The outer arm of a drone ends in this hinged piece. Datum: the arm's axis at the fold face, x outward, z up. A 30 mm carbon tube with leads inside begins at x 2.5 and must not turn or pull out. An upright 5 mm hinge pin stands at x −10, y −25, between ears 36.4 mm apart, with a 1 mm washer at each. Opened, the piece lies in a fixed half-round tongue of 33.6 mm bore, 43 mm long, whose lips reach y −4. A sleeve then screws over both, with an M42 × 2 thread at x 9 to 22 and a 7° cone from 39 mm diameter at x 31 to x 43; this piece supplies their share beyond the lips. Rotor lift puts 44 N m on the fold. Mist and dust get in. 3,000 a year.

The shape joins a hinge, a tube seat and half a thread, so I mould it in PA6-GF30, parted through its axis.

The bending should go through tongue and sleeve, not the pin. A 33.4 mm cylinder fills the tongue with 0.1 mm of play all round, and the thread and cone stand only on the pin's side. A 0.3 mm gap to the tongue's lips lets the sleeve draw the halves tight.

The tube is bonded over 47.5 mm. With the pressure falling off toward the middle, 44 N m gives about 44 / 0.032 = 1.4 kN at each end of the seat. A moulded bore would taper, so the seat is bored parallel to 30.1 mm, and the thread is chased in the same set-up. A 4 mm dowel at x 27 stops turning; it sits on the thick side, between thread and cone, as the wall in the tongue is only 1.65 mm.

The 26 mm lead bore leaves a shoulder for the tube's end. The knuckle, 13 mm across, clears each washer by 0.1 mm.

CAD program (CadQuery, mm):

```python
"""Fold plug."""

import math
import cadquery as cq

FINE_DRAFT = 0.6


def slope(angle):
    return math.tan(math.radians(angle))


def rectangle(x0, x1, y0, y1):
    return cq.Sketch().polygon([(x0, y0), (x1, y0), (x1, y1), (x0, y1), (x0, y0)])


FOLD_X = 338
EAR_IN = 18.2
PIN = (-10, -25)
PIN_D = 5
KNUCKLE_D = 13
KNUCKLE_PLAY = 0.1
THREAD_D = 42
THREAD_PLAY = 0.3
THREAD_FROM = 9
THREAD_TO = 22
CONE_D, CONE_FROM, CONE_L, CONE_ANGLE = 39, 31, 42.7, 7
LAP_LIP = 4
LAP_GAP = 0.3
LAP_COLLAR_D = 43.6
PLUG_D, PLUG_L, PLUG_WEB, CABLE_BORE = 33.4, 50, 5.5, 26
TUBE_D = 30
TUBE_FROM = FOLD_X + 2.5
KEY_D = 4
PLUG_KEY_X = 27


def pad_both(sketch, half):
    """Extruded both ways from a parting line."""
    return cq.Workplane("XY").placeSketch(sketch).extrude(half, taper=FINE_DRAFT).mirror("XY", union=True)


def cone(x):
    """The locking cone's radius at x."""
    return CONE_D / 2 - (x - CONE_FROM) * slope(CONE_ANGLE)


def lap_profile():
    """The outside that tongue and plug share: collar, rounded relief, thread, land and cone."""
    collar, crest, land = LAP_COLLAR_D / 2, (THREAD_D - THREAD_PLAY) / 2, CONE_D / 2
    relief = [(PLUG_WEB - 0.4, land), (THREAD_FROM - 0.8, land)]
    points = [
        (0, 0),
        (0, collar),
        (PLUG_WEB - 2, collar),
        *relief,
        (THREAD_FROM + 0.5, crest),
        (THREAD_TO - 1.3, crest),
        (THREAD_TO, land),
        (CONE_FROM, land),
        (CONE_L, cone(CONE_L)),
        (CONE_L + 0.2, 0),
        (0, 0),
    ]
    corners = cq.selectors.BoxSelector(
        (relief[0][0] - 0.1, land - 0.1, -1), (relief[1][0] + 0.1, land + 0.1, 1)
    )
    return cq.Sketch().polygon(points).vertices(corners).fillet(1.5)


def plug_bore():
    """The tube's seat, bored parallel."""
    seat, r = TUBE_FROM - FOLD_X, TUBE_D / 2 + 0.05
    return (
        cq.Workplane("XY")
        .polyline([
            (-1, 0),
            (-1, CABLE_BORE / 2),
            (seat, CABLE_BORE / 2),
            (seat, r),
            (PLUG_L - 0.5, r),
            (PLUG_L, r + 0.5),
            (PLUG_L, 0),
        ])
        .close()
        .revolve(360, (0, 0, 0), (1, 0, 0))
    )


(px, py), high, r, parting = PIN, EAR_IN - 1 - KNUCKLE_PLAY, PLUG_D / 2, -LAP_LIP - LAP_GAP

plug = cq.Workplane("YZ").circle(r).extrude(PLUG_L).faces(">X").edges().chamfer(0.4)

# the flats between the tongue's lips
flats = (
    cq.Workplane("XY")
    .box(CONE_L - 0.2, 1 - parting, 2 * r, centered=(False, False, True))
    .translate((0, parting - 1, 0))
)

# its half of the thread and the cone, on the pin's side
lap = (
    cq.Workplane("XY")
    .placeSketch(lap_profile())
    .revolve(360, (0, 0, 0), (1, 0, 0))
    .intersect(pad_both(rectangle(-5, PLUG_L, -30, parting + r * slope(FINE_DRAFT)), 30))
)

knuckle = pad_both(cq.Sketch().push([PIN]).circle(KNUCKLE_D / 2), high)

web = pad_both(
    cq.Sketch()
    .polygon([
        (px + 4, py - 1.5),
        (PLUG_WEB, py - 1.5),
        (PLUG_WEB, -9),
        (0.2, -9),
        (0.2, py + 4),
        (px + 4, py + 4),
        (px + 4, py - 1.5),
    ])
    .vertices(cq.selectors.NearestToPointSelector((PLUG_WEB, py - 1.5, 0)))
    .fillet(8)
    .reset()
    .vertices(cq.selectors.NearestToPointSelector((0.2, py + 4, 0)))
    .fillet(1.2),
    high - 0.5,
)

pin_hole = cq.Workplane("XY", origin=(px, py, 0)).cylinder(2 * EAR_IN + 2, (PIN_D + 0.05) / 2)
key_hole = cq.Workplane("XZ", origin=(PLUG_KEY_X, 0, 0)).circle(KEY_D / 2).extrude(CONE_D / 2 + 1)

result = (
    plug.union(flats)
    .union(lap)
    .intersect(pad_both(rectangle(0, PLUG_L + 5, -30, 30), 30))
    .union(knuckle)
    .union(web)
    .cut(plug_bore())
    .cut(pin_hole)
    .cut(key_hole)
)
```
